Straps hold a 364 kg robot down in a van by four pegs on its pedestal, and one peg may have to take the whole braking load of 0.8 g, 2.9 kN, in any direction. The peg joins a leg's outer face, 80 mm wide, centred 12 mm to one side of the peg and leaning 0.4 in 1 from the vertical, to an upright end plate 66 mm square and 10 mm thick; at the peg's centre line those faces are 54 mm apart. An M16 nut, 24 mm across flats and 14.8 mm high, is welded behind the end plate and lies within the peg; 160 pegs are needed a year.

The nut asks for a hollow peg, so box section is the natural stock. A 50 × 50 × 4 mm tube has 42 mm inside, enough for the nut's 28 mm corners and its weld. Its 50 mm also fits on the 80 mm leg and leaves 8 mm of end plate all round for a fillet weld.

The longest lever is along the top, where the peg is 64 mm long and the end plate adds 10. The section modulus is (50⁴ − 42⁴) / (6 × 50) = 10,500 mm³, so 2,900 N × 74 mm gives about 20 MPa when the strap pulls square to a side, and up to √2 times that, 29 MPa, at a corner when it pulls along a diagonal. That is low for S235.

Sawing makes the whole part: one end square for the plate, the other at 21.8° to lie flat on the leg. No machining follows, only tumbling before it is welded.

The part in FreeCAD (millimetres):

```python
"""Peg."""

import math
import FreeCAD as App
import Part
from FreeCAD import Vector

DECK_Z = 140
HALF_W = 365
SLOPE = 0.4
LEAN = math.degrees(math.atan(SLOPE))
LEG_INSET = 2
PEG = 50
PEG_WALL = 4
PEG_X = 322
PEG_Z = 378
PEG_ROOT = HALF_W - SLOPE * (PEG_Z - DECK_Z) - LEG_INSET / math.cos(math.radians(LEAN))


def rounded_bar(x, w, h, radius, length):
    bar = Part.makeBox(length, w, h, Vector(x, -w / 2, -h / 2))
    corners = [e for e in bar.Edges if e.BoundBox.XLength > length / 2]
    return bar.makeFillet(radius, corners)


def box_tube(x, w, h, wall, length):
    outer = rounded_bar(x, w, h, wall + 1, length)
    inner = rounded_bar(x, w - 2 * wall, h - 2 * wall, 1, length)
    return outer.cut(inner)


peg = box_tube(-PEG, PEG, PEG, PEG_WALL, PEG + PEG_X - PEG_ROOT)

# everything behind the leaning face
behind = Part.Face(Part.makePolygon([
    Vector(-SLOPE * PEG, -PEG, PEG),
    Vector(SLOPE * PEG, -PEG, -PEG),
    Vector(-2 * PEG, -PEG, -PEG),
    Vector(-2 * PEG, -PEG, PEG),
    Vector(-SLOPE * PEG, -PEG, PEG),
])).extrude(Vector(0, 2 * PEG, 0))

result = peg.cut(behind)
Part.show(result)
```
